- Closes the outer end of a spring chamber in a lock body and gives the spring its seat, for good.
- Datum: the underside of the body's web, which is rounded at 5 mm radius.
- Chamber: 3 mm hole, square to the underside, its mouth countersunk to 3.4 mm. Nothing may stand proud, as the web slides into a latch.
- Spring: 2.8 mm across, 15 mm free, 4.5 mm solid, 0.13 N/mm.
- The spring's other end moves between 8.9 and 16.7 mm from the underside. It must always press with at least 0.15 N and never close solid.
- Push on the cap: about 1.2 N.
- Number: 100,000 a year, five in each lock. Condensation, -40 °C.

The spring fixes the length. To press with 0.15 N at 16.7 mm it must be squeezed by about 1.2 mm, so its seat lies at least 2.9 mm deep. To stay off solid at 8.9 mm, the seat can be no deeper than 4.4 mm. I take 3 mm.

A push of 1.2 N needs no thread. A plain shank of 3.05 mm in the 3 mm hole holds by its 0.05 mm of interference, over about 2 mm of length. The inner end tapers to 2.75 mm over 0.4 mm, so it starts straight.

The outer end is domed by 0.4 mm, so that its rim stays below the rounded web when its crown is flush.

With no undercut, the cap can be cold headed from brass wire in one blow and tumbled, which suits 100,000 a year. Bare brass stands the damp.

CAD program (FreeCAD, mm):

```python
"""Cap. The spring stands on Z = 0."""

import math

import FreeCAD as App
import Part
from FreeCAD import Vector

CHAMBER_D = 3
CAP_D = CHAMBER_D + 0.05  # plain press fit
CAP_DOME = 0.4  # pressed in until the punch meets the web
CAP_L, CAP_LEAD, CAP_TAPER = 3, 0.4, 0.15

dome_r = ((CAP_D / 2) ** 2 + CAP_DOME**2) / (2 * CAP_DOME)
dome_mid = Vector(CAP_D / 4, 0, CAP_L - dome_r + math.sqrt(dome_r**2 - (CAP_D / 4) ** 2))

top = Vector(0, 0, CAP_L)
rim = Vector(CAP_D / 2, 0, CAP_L - CAP_DOME)
sides = Part.makePolygon([
    top,
    Vector(0, 0, 0),
    Vector(CAP_D / 2 - CAP_TAPER, 0, 0),
    Vector(CAP_D / 2, 0, CAP_LEAD),
    rim,
])
dome = Part.Arc(rim, dome_mid, top).toShape()
profile = Part.Face(Part.Wire(sides.Edges + [dome]))

result = profile.revolve(Vector(0, 0, 0), Vector(0, 0, 1), 360)
Part.show(result)
```
